Background: a drone's satellite receiver and compass stand on a thin mast, away from the power wiring. We need the straight piece between the hinge and the receiver's seat.

Heights are from the hinge's shoulder, on which the piece stands:
- A spigot, 3.9 mm across and 14 mm high, rises from the shoulder, for bonding.
- The seat has a 6.1 mm hole. Its lower edge is at 66 mm and the hole's floor at 83 mm.
- An M3 set screw in the seat points at the mast's axis at 77 mm. It must fix the compass's heading and keep the seat on.
- A locking nut with a 6.2 mm hole slides along the lower part.
- Side load: 5 N at 95 mm.
- It must not disturb a compass.
- 120 a year.

The seat and the nut both call for a 6 mm rod, and the seat's floor makes it 83 mm long. I turn it from solid 7075 bar, which is non-magnetic.

A tube would be lighter by a few grams, but the set screw would dent its wall and work loose. In the solid rod I mill a flat 0.5 mm deep and 5 mm long, centred at 77 mm. The screw bears on it, so the seat can neither turn nor lift off.

Only the lower end is drilled, 4 mm across and 15 mm deep. That leaves 0.05 mm round the spigot and 1 mm beyond its end for adhesive. The hole's mouth and the rod's top edge are chamfered 0.3 mm. Just above the mouth's chamfer the wall is 1 mm, and the side load gives 5 x 95 / 17 = 28 MPa even if the spigot didn't help. The rod bends by about 0.3 mm at the receiver, which the compass won't notice.

The model, in build123d:

```python
"""Mast rod."""

import math
from build123d import *

DRILL_POINT = 118
TUBE_EDGE = 0.3
MAST_SPIGOT_L = 14
MAST_D, MAST_L = 6, 83
MAST_SOCKET_D, MAST_SOCKET_L = 4, MAST_SPIGOT_L + 1  # bonded on the stem
MAST_FLAT, MAST_FLAT_L = 0.5, 5  # the seat's screw bears in it, on solid rod: it fixes the compass's heading and keeps the seat on
SEAT_DEPTH = 17
SEAT_SCREW_AT = 11
ON_Z = (Align.CENTER, Align.CENTER, Align.MIN)


def outline(plane, *points):
    with BuildSketch(plane) as sketch:
        Polygon(*points, align=None)
    return sketch.sketch


def half_section(*points):
    """Radius and height of a round piece about Z."""
    return outline(Plane.XZ, *points)


def point_length(d):
    return d / 2 / math.tan(math.radians(DRILL_POINT / 2))


MAST_FLAT_AT = MAST_L - SEAT_DEPTH + SEAT_SCREW_AT

socket = MAST_SOCKET_D / 2
with BuildPart() as rod:
    Cylinder(MAST_D / 2, MAST_L, align=ON_Z)
    chamfer(rod.edges().group_by(Axis.Z)[-1], TUBE_EDGE)
    revolve(half_section((0, 0), (socket + TUBE_EDGE, 0), (socket, TUBE_EDGE), (socket, MAST_SOCKET_L), (0, MAST_SOCKET_L + point_length(MAST_SOCKET_D))), Axis.Z, mode=Mode.SUBTRACT)
    with Locations((0, MAST_D / 2, MAST_FLAT_AT)):
        Box(MAST_D, 2 * MAST_FLAT, MAST_FLAT_L, mode=Mode.SUBTRACT)

result = rod.part
```
